- Joins a robot hand's wrist to its forearm tower and guides 32 cords. Indoors; 100 a year.
- Datum: centre of tower top; x to thumb, y to back, z up, mm.
- Tower: 98x84, R18. M4 nuts at (-43,-13), (42.5,±16); 4 mm pegs at (-42.5,14), (42.5,0).
- Wrist axis along x, z 44: two 8x13x4 bearings, inner faces x ±33.3. The hand's stops land on a deck at z 35.
- PTFE liners, 1.4 outside: deck rows y ±3.2, pitch 2.6, the front one from x -20.15 to 18.85, mouths leaning 22° toward the wrist axis; exits in fours, |x| 1.35–9.15 and 27.75–38.25, |y| 30.1 and 33.5 in turn from -x. The back is the front turned half round.
- Servo 46.5x28.5x34 on a 51.5x28.5x3.4 plate: axis y 12, z 12, horn x -17.6; outer bearing 4x8x3 from x -33.8. Servo and plate stand in a seat 2.25 deep in the tower's top. The servo stops at 50 °C.
- Belt: 10 wide, x -27.2, 16:56 teeth, 2 mm pitch, 146 long; two 6x11 tensioning sleeves, M4.
- Below: 6x2 magnets (±42.6,±27.8); 8x1.52 strips enter 2.5 at x ±18.25, inner faces |y| 38.8.
- Loads: 550 N down; belt 189 N.

The 32 liners each bend in two directions between deck and exits, which rules out drilling and mould cores. I print the housing in PLA, standing on its joint face. The channels are 2 mm for a 1.4 mm liner, since layer steps eat part of the play. At a pitch of 2.6 mm that leaves walls of about half a millimetre, the part's weak spot.

Two ears carry the wrist bearings in seats that open upward. The mouth is 12.5 mm for a 13 mm bearing, so the hand snaps in, and the cords' 550 N presses it home.

The servo's bay is 16 mm longer than the servo, so the pulley can slide into a belt that already hangs there. Round that pulley the wall stays 0.3 mm off the belt's back, under half a tooth, so the belt can't climb out of mesh. Each tensioning sleeve slides 3 mm either way on a 12 degree ramp. The ramp takes most of the belt's push, and the screw only the rest.

The model, in FreeCAD:

```python
"""Wrist housing. Here z counts from the tower's foot: the tower's top, the brief's datum, lies at z 115."""

import math
import FreeCAD as App
import Part
from FreeCAD import Vector

PLAY = 0.3  # between printed faces that pass each other
PUSH = 0.2  # round a part that is pushed into a printed pocket
SEAT = 0.04  # a printed snap seat over the steel part that it holds
SLIP = 0.1  # a printed hole or key that a part slides into by hand
PRESS = 0.04  # interference of the servo's plate in its slot; it takes up the plate's play
WRIST_BARB = 0.25  # each of the two lips of a snap seat; the cords' pull keeps a joint home
CHANNEL = 2
SMALL_BEARING, WRIST_BEARING = (4, 8, 3), (8, 13, 4)  # MR84ZZ and MR138ZZ: bore, outside, width
MAGNET_D, MAGNET_H = 6, 2
WRIST_Z, DECK_Z, EAR_TOP = 159, 150, 165
BAND_PITCH = 2.6
DECK_MOUTH = (3.2, 22)
SHOULDER_X = 33
BELT_PITCH = 2
BELT_X = -27.2
BELT_GAP = 0.3  # from its back to the housing, all round the drive pulley: under half a tooth, so that it cannot climb out of mesh
BELT_DENT = 2.45  # the belt is 0.85 longer than its straight way; each sleeve takes up half of that by its dent
TENSIONER_SLIDE, TENSIONER_RAMP = 3, 12  # a sleeve slides so far either way on a ramp at this angle to the belt; the ramp bears the belt's push
PALM_TEETH, DRIVE_TEETH, PITCH_LINE = 56, 16, 0.25
PULLEY_X = -22.1
PULLEY_ROOM = 1.3
DRIVE_Y = 12
DRIVE_Z = 127
DRIVE_BEARING_Z = 16.2
DRIVE_SLIDE = 16
WRIST_SERVO = (46.5, 28.5, 34)
WRIST_SERVO_AXIS = 11.25
WRIST_HORN = (20.5, 2)
WRIST_HORN_X, CARRIER_T, CARRIER_EAR, CARRIER_EAR_TOP = -17.6, 3.4, 2.5, 6.6
SLEEVE_D = 6
TENSIONER_AT = 0.37
TENSIONER_WALL = (-41.4, -35.7)
SQUARE_NUT, NUT_SHIFT = (7, 2.2), 0.6  # DIN 562 M4; it passes the ramp so far aside on its way in
BELT_BACK = 0.63
WRIST_RUN = [(0, 8, 145.6), (0, 16, 144.7), (0.14, 24.5, 143.2)]  # over the wrist servo: share of the way across, y, z
HOUSING = [(115, 98, 84, 18), (123, 98, 84, 18), (131, 96, 81, 18), (138, 91, 73, 18), (144, 85.4, 60, 16), (150, 82, 42, 12), (157, 80, 26, 8), (EAR_TOP, 78.6, 20, 6)]
HOUSING_SCREWS = [(-43, -13), (42.5, -16), (42.5, 16)]
HOUSING_PEGS, HOUSING_SEAT = [(-42.5, 14), (42.5, 0)], 5.6
TOWER_Z = HOUSING[0][0]
SERVO = (34, 20, 23)
HORN = (16, 3)
WEB = 2
COLUMNS = (-18.25, 18.25)
HOLDER_W = 8
HOLDER_T = 1.52
HOLDER_Y = 38.8
HOLDER_ENDS = (2.5, TOWER_Z + 2.5)
HIGH_MAGNET = (42.6, 27.8)
CORD_Z = (2.1, 5.5)
HORN_Y = WEB + SERVO[2] + HORN[1]
EXITS = ((9.1, 2.6), (9.5, 3.5))  # first cord from its spool column, and the pitch of the next: inboard, outboard


def frame(origin, x_dir, z_dir):
    return App.Placement(origin, App.Rotation(x_dir, z_dir.cross(x_dir), z_dir, "ZXY"))


WRIST = frame(Vector(0, 0, WRIST_Z), Vector(0, 0, 1), Vector(1, 0, 0))  # a bending joint: x along the link, y to the palm side, z the axis


def polar(r, degrees):
    return r * math.cos(math.radians(degrees)), r * math.sin(math.radians(degrees))


def arc(r, x, y, *angles):
    """Three points of an arc about (x, y)."""
    return [(x + u, y + v) for u, v in (polar(r, angle) for angle in angles)]


def joined(runs, z=0.0):
    """A closed wire of arcs (three points each) and single points, joined by straight lines."""
    edges = []
    for k, run in enumerate(runs):
        points = [Vector(x, y, z) for x, y in run]
        x, y = runs[(k + 1) % len(runs)][0]
        if len(points) == 3:
            edges.append(Part.Arc(*points).toShape())
        edges.append(Part.LineSegment(points[-1], Vector(x, y, z)).toShape())
    return Part.Wire(edges)


def section(z, w, d, corner):
    """A rectangle whose corners are arcs."""
    x, y, inset = w / 2, d / 2, corner * 0.293
    corners = [((x, y - corner), (x - inset, y - inset), (x - corner, y)), ((corner - x, y), (inset - x, y - inset), (-x, y - corner)),
               ((-x, corner - y), (inset - x, inset - y), (corner - x, -y)), ((x - corner, -y), (x - inset, inset - y), (x, corner - y))]
    return joined(corners, z)


def housing_form():
    return Part.makeLoft([section(*row) for row in HOUSING], True, False, False, 8)


def band_x(row, k):
    """x of place k in the palm's front (-1) or back (1) row of cords. The rows cross at the wrist, so the back row leads to the housing's front."""
    return (k - 7.5 - row / 4) * BAND_PITCH


def downward(lean):
    """Leaning toward the palm side."""
    return Vector(0, *polar(-1, 90 - lean))


def spool_of(k):
    """Column, row and layer (0 bottom, 1 top spool) that place k of the housing's front face feeds. The inner cords go to the highest servo."""
    column, n = divmod(k, 8)
    return (column, 3 - n, 0) if n < 4 else (column, n - 4, 1)


def spline(points, first, last):
    """The smooth cubic through the points, with its parameter along the chords and the given derivatives at its ends."""
    steps = [a.distanceToPoint(b) for a, b in zip(points, points[1:])]
    slopes = [first] + [Vector() for _ in points[2:]] + [last]
    for _ in range(60):  # settles the inner slopes so that the curvature runs on through each point
        for k in range(1, len(points) - 1):
            a, b = steps[k - 1], steps[k]
            pull = (points[k] - points[k - 1]) * (3 * b / a) + (points[k + 1] - points[k]) * (3 * a / b)
            slopes[k] = (pull - slopes[k - 1] * b - slopes[k + 1] * a) * (0.5 / (a + b))
    poles = [points[0]]
    for k, step in enumerate(steps):
        poles += [points[k] + slopes[k] * (step / 3), points[k + 1] - slopes[k + 1] * (step / 3)]
    poles.append(points[-1])
    knots = [float(sum(steps[:k])) for k in range(len(points))]
    curve = Part.BSplineCurve()
    curve.buildFromPolesMultsKnots(poles, [4] + [2] * (len(points) - 2) + [4], knots, False, 3)
    return curve


def housing_channel(k):
    """From the deck under the wrist to the tower's front; the back has the same sixteen, turned half round."""
    column, row, layer = spool_of(k)
    first, pitch = EXITS[column == layer]
    x0, x1, y1 = band_x(1, k), COLUMNS[column] + (2 * layer - 1) * (first + pitch * row), HORN_Y + CORD_Z[layer]
    run = [(0, DECK_MOUTH[0], DECK_Z), *WRIST_RUN, (0.42, y1 - 1.5, TOWER_Z + 21), (0.86, y1, TOWER_Z + 10), (1, y1, TOWER_Z)]
    return spline([Vector(x0 + (x1 - x0) * share, -y, z) for share, y, z in run], downward(DECK_MOUTH[1]), Vector(0, 0, -1))


def channel_for(curve, past):
    """A liner's channel, which runs on straight past both ends of the curve."""
    length, places = curve.length(), []
    for n in range(19):
        point, heading = curve.getD1(curve.parameterAtDistance(length * n / 18, 0.0) if n else 0.0)
        places.append((point, heading.normalize()))
    (a, first), (b, last) = places[0], places[-1]
    across, rims = Vector(1, 0.3, 0), []
    for point, heading in [(a - first * past, first), *places, (b + last * past, last)]:
        across = (across - heading * across.dot(heading)).normalize()
        up = heading.cross(across)
        rim = [polar(CHANNEL / 2 / math.cos(math.pi / 8), 45 * k + 22.5) for k in range(8)]  # eight-sided round the round liner
        rim = [point + across * u + up * v for u, v in rim]
        rims.append(Part.makePolygon(rim + rim[:1]))
    return Part.makeLoft(rims, True, False, False, 8)


def slab(face, place, a, b):
    """Extrudes a face, laid on the place's xy plane, from a to b along the place's z."""
    return face.translated(Vector(0, 0, a)).extrude(Vector(0, 0, b - a)).transformed(place.toMatrix())


def outline(*points):
    return Part.Face(Part.makePolygon([Vector(x, y, 0) for x, y in points + points[:1]]))


def disc(r, x=0.0, y=0.0):
    return Part.Face(Part.Wire([Part.makeCircle(r, Vector(x, y, 0))]))


def patch(x0, x1, y0, y1):
    return outline((x0, y0), (x1, y0), (x1, y1), (x0, y1))


def slot(r, half):
    return Part.Face(joined([arc(r, 0, half, 0, 90, 180), arc(r, 0, -half, 180, 270, 360)]))


def rod(x, y, z0, z1, d):
    return Part.makeCylinder(d / 2, z1 - z0, Vector(x, y, z0))


def snap_seat(d, reach):
    """A round seat that opens along x between two lips, with a lead-in."""
    r, lip = (d + SEAT) / 2, d / 2 - WRIST_BARB
    x = math.sqrt(r * r - lip * lip)
    mouth = [(x + 0.3, lip), (x + 2, r + 0.1), (reach, r + 0.1)]
    mouth += [(u, -v) for u, v in mouth[::-1]]
    return Part.Face(joined([[(x, -lip), (-r, 0), (x, lip)], *[[point] for point in mouth]]))


def seats(joint, half, bearing, reach=14):
    """The two bearing seats in a fork whose tongue is 2 x half thick."""
    inner, floor = half + PLAY - 0.1, half + PLAY + bearing[2] + 0.1
    solids = []
    for side in (-1, 1):
        solids.append(slab(snap_seat(bearing[1], reach), joint, *sorted((side * inner, side * floor))))
        solids.append(slab(disc(bearing[0] / 2 + 1), joint, *sorted((side * floor, side * (floor + PLAY)))))  # clears the inner ring
    return solids


def pulley_r(teeth):
    """Over the teeth of a pulley."""
    return teeth * BELT_PITCH / math.tau - PITCH_LINE


def belt_centres():
    return math.hypot(DRIVE_Y, WRIST_Z - DRIVE_Z)


DRIVE = frame(Vector(WRIST_HORN_X, DRIVE_Y, DRIVE_Z), Vector(0, 1, 0), Vector(-1, 0, 0))  # on the wrist servo's horn
BELT = frame(Vector(BELT_X, DRIVE_Y, DRIVE_Z), Vector(0, -DRIVE_Y, WRIST_Z - DRIVE_Z).normalize(), Vector(1, 0, 0))  # x toward the palm pulley


def belt_loop(beyond):
    """The outline that lies so far beyond the tips of both pulleys' teeth."""
    back = belt_back()
    return Part.Face(joined([arc(pulley_r(DRIVE_TEETH) + beyond, 0, 0, back, 180, 360 - back),
                             arc(pulley_r(PALM_TEETH) + beyond, belt_centres(), 0, -back, 0, back)]))


def belt_back():
    """The angle at which the back of a straight strand faces, in the belt's plane."""
    return 90 + math.degrees(math.asin((pulley_r(PALM_TEETH) - pulley_r(DRIVE_TEETH)) / belt_centres()))


def tensioner_at(side):
    """Where a sleeve stands against the back of the belt, in the belt's plane."""
    a, b, off = pulley_r(DRIVE_TEETH), pulley_r(PALM_TEETH), BELT_BACK + SLEEVE_D / 2 - BELT_DENT
    x, y = polar(a + (b - a) * TENSIONER_AT + off, side * belt_back())
    return x + belt_centres() * TENSIONER_AT, y


def tensioner(side):
    """Its z points out of the housing's wall, from the wall's outer face; its x points at the ramp, and it slides along y."""
    turn = App.Rotation(Vector(0, 0, 1), side * (belt_back() + TENSIONER_RAMP)) * App.Rotation(Vector(1, 0, 0), 180)
    return BELT * App.Placement(Vector(*tensioner_at(side), TENSIONER_WALL[0] - BELT_X), turn)


def wrist_servo_outline(play=0.0):
    length, width, _ = WRIST_SERVO
    return patch(WRIST_SERVO_AXIS - length - play, WRIST_SERVO_AXIS + play, -width / 2 - play, width / 2 + play)


def carrier_outline(play=0.0):
    length, width, _ = WRIST_SERVO
    x0, x1 = WRIST_SERVO_AXIS - length - play, WRIST_SERVO_AXIS + play
    y0, y1, ear = -width / 2 - play, width / 2 + play, -CARRIER_EAR_TOP - play
    return outline((x0, y0), (x1, y0), (x1, ear), (x1 + CARRIER_EAR, ear), (x1 + CARRIER_EAR, y1), (x0 - CARRIER_EAR, y1), (x0 - CARRIER_EAR, ear), (x0, ear))


def corners(x, y):
    return [(i * x, j * y) for j in (-1, 1) for i in (-1, 1)]


FLAT = App.Placement()
gap = SHOULDER_X + PLAY
face, room = -WRIST_HORN[1], PULLEY_X + PLAY
cuts = [slab(patch(DECK_Z - WRIST_Z, 20, -40, 40), WRIST, -gap, gap)]  # leaves the two ears
cuts += seats(WRIST, SHOULDER_X, WRIST_BEARING)

# bay of the wrist servo and its carrier, room for the pulley and the belt, seat of the pulley's bearing
cuts.append(slab(wrist_servo_outline(PUSH), DRIVE, face - WRIST_SERVO[2] - DRIVE_SLIDE - PUSH, WRIST_HORN_X - room))
cuts.append(slab(carrier_outline(PUSH), DRIVE, face - DRIVE_SLIDE - PUSH, face))
cuts.append(slab(carrier_outline(-PRESS / 2), DRIVE, face, face + CARRIER_T))
cuts.append(slab(belt_loop(BELT_BACK + BELT_GAP), BELT, -gap - BELT_X, room - BELT_X))
cuts.append(slab(disc(pulley_r(PALM_TEETH) + PULLEY_ROOM, belt_centres()), BELT, -gap - BELT_X, room - BELT_X))
r, floor = (SMALL_BEARING[1] + SLIP) / 2, SMALL_BEARING[2] + 0.1
bearing_place = DRIVE * App.Placement(Vector(0, 0, DRIVE_BEARING_Z), App.Rotation())
for solid in (Part.makeCone(r + 0.8, r, 0.8, Vector(0, 0, -0.5)),
              Part.makeCylinder(r, floor - 0.3, Vector(0, 0, 0.3)),
              Part.makeCylinder(r - 1, PLAY, Vector(0, 0, floor))):
    cuts.append(solid.transformed(bearing_place.toMatrix()))

for side in (-1, 1):  # slid toward the drive pulley, a sleeve wedges in between its ramp and the belt; the screw holds only a quarter of the push
    wall, thick, slide = tensioner(side), TENSIONER_WALL[1] - TENSIONER_WALL[0], TENSIONER_SLIDE
    for r, a, b in ((4.8, 0, 12), (2.15, -thick, 0)):
        cuts.append(slab(slot(r, slide), wall, a, b))
    r, ends = SLEEVE_D / 2, slide + SQUARE_NUT[0] / 2 + PUSH
    mouth, half = TENSIONER_WALL[0] + gap, SQUARE_NUT[0] / 2 + PUSH
    roof = 45 + math.degrees(math.acos((r + 1) / (r * math.sqrt(2))))  # where the roof meets the slot's round end
    opening = [[(-2 * r, -slide - r)], arc(r, 0, -slide, -90, -45, 0), arc(r, 0, slide, 0, roof / 2, roof), [(-2 * r, slide + 3 * r + 1)]]  # the roofs over sleeve and nut slope
    opening = Part.Face(joined([[(x, side * y) for x, y in run] for run in opening]))
    cuts.append(slab(opening, wall, TENSIONER_WALL[0] - room, mouth))
    pocket = outline((-side * ends, mouth), (-side * ends, -thick), (side * ends, -thick), (side * (ends + 1.6), mouth))
    cuts.append(slab(pocket, wall * frame(Vector(), Vector(0, 1, 0), Vector(1, 0, 0)), -half - NUT_SHIFT, half))

air = Part.makeBox(19, 36, 22, Vector(27.5 - 19 / 2, -36 / 2, TOWER_Z))
cuts.append(air.makeFillet(4, [e for e in air.Edges if e.BoundBox.ZLength > 21]))  # air behind the servo
for x, y in HOUSING_SCREWS:
    cuts.append(rod(x, y, TOWER_Z, TOWER_Z + HOUSING_SEAT, 4.5))
    cuts.append(rod(x, y, TOWER_Z + HOUSING_SEAT, EAR_TOP, 7.8))
    cuts.append(slab(patch(*sorted((x, 2 * x)), y - 3.9, y + 3.9), FLAT, TOWER_Z + 15, EAR_TOP))
for x, y in HOUSING_PEGS:
    cuts.append(rod(x, y, TOWER_Z, TOWER_Z + 3.4, 4.3))
for x, y in corners(*HIGH_MAGNET):
    cuts.append(rod(x, y, TOWER_Z, TOWER_Z + MAGNET_H, MAGNET_D + PUSH))
for x, y in corners(COLUMNS[1], 1):  # slots for the spool holders, with room behind for them to swing in
    holder = patch(x - HOLDER_W / 2 - PUSH, x + HOLDER_W / 2 + PUSH, *sorted((y * (HOLDER_Y - 1.2), y * (HOLDER_Y + HOLDER_T + 0.1))))
    cuts.append(slab(holder, FLAT, TOWER_Z, HOLDER_ENDS[1] + 0.8))

housing = housing_form()
for solid in cuts:
    housing = housing.cut(solid)
housing = housing.removeSplitter()

channels = []
for k in range(16):
    channel = channel_for(housing_channel(k), 2)
    channels += [channel, channel.rotated(Vector(0, 0, 0), Vector(0, 0, 1), 180)]

result = housing.cut(channels)
Part.show(result)
```
